A humanoid's leg hangs on this part, which joins the hip's roll drive to the drive that turns the leg. 120 a year. Take the left hip's centre as datum: x forward, y outward, z up. The right hip is the left one turned half round about z, with the same part.

Roll drive: axis x, output flange facing forward at x = 41, 76 mm across, six M6 threads on 60 mm. Its case behind is 116 mm across. Turning drive: axis vertical through x = 0, y = -26, flange facing up at z = -89, 66 mm across, four M6 threads on 52 mm. Both have a 13 mm cable hole in the centre, and a cable about 5 mm thick runs from one to the other. A cover wants M3 threads in the front face at y = 8, z = -56 and y = -8, z = -70. Inboard of y = -71 lies another drive's case, 116 mm across on the axis y, and the leg swings up to 20° inward about x under it.

Walking loads it with 107 N m about x at every step, and with up to 185 N m about y at peak.

The leg's moment has to turn a corner from a level flange to an upright one, at every step, so fatigue in that corner decides the shape. I mill the part from one block of 7075-T6, with an upright and a level plate, each 11 mm thick, and a 10.5 mm radius inside the corner.

The cable's slot, 10 mm wide, runs from one flange's centre to the other's and so cuts through the corner. The level plate is 66 mm wide there; less the slot and the lowered inboard edge, 53 remain. Counting only 10 mm of thickness because of the flange's recess, the peak gives 185 000 / (53 × 10² / 6) = 209 MPa. In a block 90 mm thick the alloy yields at about 370. The 107 N m about x also twist the corner at every step, with about 75 MPa of shear, so I want a fatigue test.

Both flanges are centred in 1 mm recesses, with sunk M6 heads. The inboard edge of the level plate is cut lower to let the other drive pass. A sharp step would still touch: with the leg 20° inward, its upper edge at y = -47.5, z = -79 comes to y = -71.7 and 79 cos 20° - 47.5 sin 20° = 58.0 mm below the hip centre, level with the case's underside. So that edge has a 2 mm chamfer between the two inboard screw heads. The closest point is then the plate's inboard end at y = -62, z = -85.2, which passes 85.2 cos 20° - 62 sin 20° = 58.9 mm below the hip centre and leaves a gap of 0.9 mm.

CAD program (CadQuery, mm):

```python
"""Hip bracket."""

import math
import cadquery as cq

LEG_INSET = 26  # the leg's line lies inboard of the roll axis
PITCH = 0.5  # of M3, ISO 261 coarse
CLEAR = 6.6  # for M6, ISO 273
COUNTERBORE = 11
SLIP = 0.04

# What both units share
TUBE_BORE = 13
OUT_SCREW = 6
DISC = 10  # thickness of the frame on the output
WIRE_SLOT = 10

OUT_PILOT = 1
U100 = dict(out_d=66, out_pcd=52, out_count=4)
U116 = dict(out_d=76, out_pcd=60, out_count=6)

HIP_ROLL_X, HIP_YAW_Z = 41, -89
# A unit's frame on a link: the middle of its output face, the way the cable goes, the way into the unit
HIP_ROLL_OUT = cq.Plane((HIP_ROLL_X, 0, 0), (0, -LEG_INSET, HIP_YAW_Z + DISC / 2), (-1, 0, 0))
HIP_YAW_OUT = cq.Plane((0, -LEG_INSET, HIP_YAW_Z), (1, 0, 0), (0, 0, -1))
HIP_FILLET = 10.5  # in the hip bracket's corner, which bends at every step
HIP_SCREWS = [(8, -56), (-8, -70)]


def disc_r(u):
    return u["out_d"] / 2 + 3


def belt(workplane, circles):
    """A wire laid anticlockwise like a belt round circles (u, v, radius); radius 0 is a corner, a negative one a hollow."""
    following = circles[1:] + circles[:1]
    spans = []
    for (u0, v0, r0), (u1, v1, r1) in zip(circles, following):
        normal = math.atan2(v1 - v0, u1 - u0) - math.acos((r0 - r1) / math.hypot(u1 - u0, v1 - v0))
        spans.append((
            (u0 + r0 * math.cos(normal), v0 + r0 * math.sin(normal)),
            (u1 + r1 * math.cos(normal), v1 + r1 * math.sin(normal)),
        ))
    path = workplane.moveTo(*spans[0][0])
    for span, after, circle in zip(spans, spans[1:] + spans[:1], following):
        path = path.lineTo(*span[1])
        if circle[2]:
            path = path.tangentArcPoint(after[0], relative=False)
    return path.close()


def output_seat(u, at):
    """Cutter for the pilot recess, bolt circle and cable hole of a unit's output."""
    start = 180 / u["out_count"]  # the bolt circle straddles the way the cable goes
    pilot = cq.Workplane(at).circle((u["out_d"] + SLIP) / 2).extrude(OUT_PILOT)
    cable = cq.Workplane(at).circle((TUBE_BORE + 1.5) / 2).extrude(-DISC)
    bolts = (
        cq.Workplane(at)
        .polarArray(u["out_pcd"] / 2, start, 360, u["out_count"])
        .circle(CLEAR / 2)
        .extrude(-DISC)
    )
    heads = (
        cq.Workplane(at)
        .workplane(offset=-DISC)
        .polarArray(u["out_pcd"] / 2, start, 360, u["out_count"])
        .circle(COUNTERBORE / 2)
        .extrude(OUT_SCREW + 0.2)
    )
    return pilot.union(cable).union(bolts).union(heads)


low, high, inboard, outboard, face = HIP_YAW_Z - OUT_PILOT, HIP_YAW_Z + DISC, -50, 16, HIP_ROLL_X - OUT_PILOT
root, turn, half = face - HIP_FILLET, -LEG_INSET * high / (high - DISC / 2), WIRE_SLOT / 2
back = HIP_ROLL_X + DISC

upright = belt(
    cq.Workplane("YZ", origin=(root, 0, 0)),
    [(0, 0, disc_r(U116)), (inboard, high, 0), (inboard, low, 0), (outboard, low, 0), (outboard, high, 0)],
).extrude(back - root)
corner = (
    cq.Workplane("XY")
    .box(face + 50, 120, 60 - high, centered=False)
    .edges("|Y")
    .fillet(HIP_FILLET)
    .translate((-50, -60, high))
)
base = belt(
    cq.Workplane("XY", origin=(0, 0, low)),
    [(0, -LEG_INSET, disc_r(U100)), (root, inboard - 4.5, -4.5), (face, inboard, 0), (root, outboard, 0)],
).extrude(high - low)
bracket = upright.cut(corner).union(base)

# passes under the other drive, inboard
step = (
    cq.Workplane("XY")
    .box(81, 42.5, 20 + OUT_SCREW + 0.2, centered=False)
    .edges("|Y")
    .fillet(4.5)
    .translate((-50, -90, high - OUT_SCREW - 0.2))
)
bracket = bracket.cut(step)

# 2 mm chamfer on the step's upper edge, between the inboard screw heads
bevel = (
    cq.Workplane("YZ", origin=(-18, 0, 0))
    .polyline([(-48.5, high - 3), (-44.5, high + 1), (-48.5, high + 1)])
    .close()
    .extrude(36)
)
bracket = bracket.cut(bevel)

bracket = bracket.cut(output_seat(U116, HIP_ROLL_OUT)).cut(output_seat(U100, HIP_YAW_OUT))

# the cable's slot turns the corner
cable_slot = (
    cq.Workplane("YZ")
    .polyline([
        (-half, 0), (turn - half, high), (turn - half, low),
        (turn + half, low), (turn + half, high), (half, 0),
    ])
    .close()
    .extrude(back)
)
bracket = bracket.cut(cable_slot)

# Blind M3 threads, with the core hole three pitches deeper
feet = cq.Workplane("YZ", origin=(back, 0, 0))
threads = feet.pushPoints(HIP_SCREWS).circle(3 / 2).extrude(-7)
cores = feet.pushPoints(HIP_SCREWS).circle((3 - PITCH) / 2).extrude(-(7 + 3 * PITCH))
bracket = bracket.cut(threads).cut(cores)

result = bracket
```
